The drone's nose bracket is a hanging 4 mm plate with lamps and radars in front and a 0.4 kg pump behind. Alone it is too limber. Stiffen it from behind so that its first mode lies above 90 Hz, the rate at which blades pass in hover.

Measure down and back from the top of its front face. Its top flange, 4 mm thick, runs 34 mm backward; two M4 screws pass up through it 14 mm either side of the middle, 16 back. The pump's foot, 40 mm wide, takes M4 screws at ±12 mm, 92 and 114 down. One more M4 hole is in the middle, 54.5 down.

Keep clear of the pump's upright motor, 42 mm round, in the middle, from 62 down and centred 32 back; the pump head, from 124 down; a grommet whose edge is 28.6 mm right of the middle; and a 36 mm round flow meter, 22 to 42 mm right, centred 97 down and 46 back.

Outdoors, wet. 1,200 a year.

Depth gives stiffness for little mass, so this is a channel: 3 mm sheet of 5052, laser-cut and bent. It lies against the plate's back, and the pump's screws clamp it there.

It is 56 mm wide, just inside the grommet, and leaves 50 mm between its walls for the pump's foot and motor. It runs from 10 to 122 mm down, 2 mm short of the pump head. The walls are 30 mm deep at the top, where bending is greatest. From 34 mm down they slope to 15 mm at the foot. At full depth the right wall would hit the flow meter; sloped, it clears it by over 4 mm.

At the top each wall turns inward into a lug under the bracket's flange, which shares the flange's screw. The walls thus pull straight on the frame. I expect a first mode of 105 to 135 Hz, to be measured.

The model, in CadQuery:

```python
"""Nose stay. A channel behind the nose bracket, clamped between it and the pump; its lugs share the bracket's two screws into the frame. It lifts the bracket's first mode over the rotors' blade rate in hover.
The origin is the middle of the top of the bracket's front face; y is up, z forward. The web is the bracket's plate"""

import cadquery as cq

CLEAR = {3: 3.4, 4: 4.5, 5: 5.5}  # clearance holes for metric screws
SIDES = (1, -1)
BRACKET_T = 4
BRACKET_NECK = 28
BRACKET_FLANGE = 34
BRACKET_BOLT_X = 14
BRACKET_BOLT_Y = 16
PUMP_BOLTS = [(x * 12, z) for x in SIDES for z in (-92, -114)]
STAY_T, STAY_BOLT, STAY_FROM, STAY_KNEE, STAY_TO = 3, 54.5, 10, 34, 122  # all but the thickness: down the web
STAY_TIP, STAY_LUG_FROM, STAY_LUG_X = 15, 7, 4  # the walls' depth at their foot; where the lugs begin, behind the web and off the middle


def bent_strip(plane, foot, end):
    """The section of sheet that runs up the neck's side from foot and in to x = end, bent with an inside radius of one thickness."""
    side, top = BRACKET_NECK, -BRACKET_T
    bend_x, bend_y = side - 2 * STAY_T, top - 2 * STAY_T
    return (
        plane.moveTo(side, foot)
        .lineTo(side, bend_y)
        .tangentArcPoint((bend_x, top), relative=False)
        .lineTo(end, top)
        .lineTo(end, top - STAY_T)
        .lineTo(bend_x, top - STAY_T)
        .tangentArcPoint((side - STAY_T, bend_y), relative=False)
        .lineTo(side - STAY_T, foot)
        .close()
    )


STAY_HOLES = PUMP_BOLTS + [(0, -STAY_BOLT)]
STAY_DEPTH = BRACKET_FLANGE - BRACKET_T
STAY_WALL = [(STAY_DEPTH, -STAY_KNEE), (STAY_TIP, -STAY_TO)]  # the sloping edge: behind the web, and y

back, lug = -BRACKET_T, -BRACKET_T - STAY_T
channel = bent_strip(cq.Workplane("XZ").workplane(offset=STAY_FROM), back - STAY_DEPTH, 0).extrude(STAY_TO - STAY_FROM)
slope = (
    cq.Workplane("ZY")
    .polyline([(back - STAY_DEPTH, -STAY_TO), *[(back - depth, y) for depth, y in STAY_WALL[::-1]]])
    .close()
    .extrude(BRACKET_NECK, both=True)
)
lugs = bent_strip(cq.Workplane("XY").workplane(offset=back - STAY_DEPTH), -STAY_FROM - 1, STAY_LUG_X).extrude(STAY_DEPTH - STAY_LUG_FROM)

web_holes = (
    cq.Workplane("XY", origin=(0, 0, back))
    .pushPoints(STAY_HOLES)
    .circle(CLEAR[4] / 2)
    .extrude(2 * STAY_T, both=True)
)
lug_holes = (
    cq.Workplane("XZ", origin=(0, lug, 0))
    .pushPoints([(x * BRACKET_BOLT_X, -BRACKET_BOLT_Y) for x in SIDES])
    .circle(CLEAR[4] / 2)
    .extrude(2 * STAY_T, both=True)
)

result = channel.cut(slope).union(lugs).mirror("YZ", union=True).cut(web_holes).cut(lug_holes)
```
